Annual need: 120,000. These are the rolling teeth of a reducer's fixed ring, forty to a ring.

Each lies half sunk in a 4.000 mm round groove in an iron housing and should be free to turn there, with about 0.001 mm of play. Bearing rings stop it at both ends, 18 mm apart. Two hardened steel discs, each 8.9 mm wide, roll past side by side and push on it in turn. The most heavily loaded pin sees about 1.2 kN from one disc for a moment. It runs in grease.

Housings and discs vary by a few microns, so assembly must be able to choose a size that suits each set. The pins are slid in from one end, by hand.

At 120,000 a year a plain pin should waste no steel and need no handling, so it is cropped from wire and squared in a header. It is then hardened through and ground centreless, which suits a cylinder without shoulders.

The material is 100Cr6. With 1.2 kN over about 8.5 mm of contact, the pressure against a nearly flat flank is 0.418 × √(140 × 206,000 / 2), about 1,600 MPa. Soft steel would dent.

The middle grade is 3.999 mm across, which gives the 0.001 mm of play. Five grades 0.001 mm apart let assembly match a housing to its discs. The length of 17.8 mm leaves 0.2 mm between the end stops. Chamfers of 0.3 mm lead the pin into its groove and take little from the contact width.

The part in FreeCAD (millimetres):

```python
"""Ring pin."""

import FreeCAD as App
import Part
from FreeCAD import Vector

EDGE = 0.3
PIN_D = 4
BAND_W = 18
END_PLAY = 0.1  # of each disc
PIN_PLAY = 0.001  # of the middle grade of pin; five grades, 0.001 apart, match a case to its pair of discs
PIN_L = BAND_W - 2 * END_PLAY

pin = Part.makeCylinder((PIN_D - PIN_PLAY) / 2, PIN_L)
pin = pin.makeChamfer(EDGE, [e for e in pin.Edges if isinstance(e.Curve, Part.Circle)])

result = pin
Part.show(result)
```
